Four of these grip the floor under a toy robot, two on each driven foot axle, which makes 400,000 a year. The hard plastic wheel has a rim that tapers from 20 to 19.8 mm across over 7 mm, with a lip 21.6 mm across at the wide end and nothing at the other; the axle runs 12.5 mm above the floor. A tyre carries about 2.6 N and passes up to 2.3 N of drive on smooth indoor floors. It has to go on by hand and stay on without glue.

Grip on smooth floors calls for a soft tread, and a thermoplastic elastomer gives it straight from an injection mould, with no curing.

The bore is 19.7 mm tapering to 19.5 mm, parallel to the rim and 0.3 mm smaller, so the tyre is stretched by 1.5% and holds itself. Whether that alone passes the full 2.3 N of drive is to be tested. The lip stops it on one side, and it goes on from the other.

It is 7 mm wide and 25 mm across at the middle, which suits the axle's height, and leaves about 2.7 mm of rubber. The tread falls away by 0.04 mm toward each side: enough draft for a mould that parts round the middle, yet nearly flat on the floor. The edges are bevelled by 0.6 mm.

CAD program (CadQuery, mm):

```python
"""Tyre."""

import cadquery as cq

TYRE_D = 25
WHEEL_D = 20
WHEEL_W = 8

# stretched over the rim
tyre = (
    cq.Workplane("XZ")
    .polyline([
        (WHEEL_D / 2 - 0.15, 0),
        (TYRE_D / 2 - 0.6, 0),
        (TYRE_D / 2 - 0.04, 0.8),
        (TYRE_D / 2, (WHEEL_W - 1) / 2),
        (TYRE_D / 2 - 0.04, WHEEL_W - 1.8),
        (TYRE_D / 2 - 0.6, WHEEL_W - 1),
        (WHEEL_D / 2 - 0.25, WHEEL_W - 1),
    ])
    .close()
    .revolve(360, (0, 0, 0), (0, 1, 0))
)

result = tyre
```
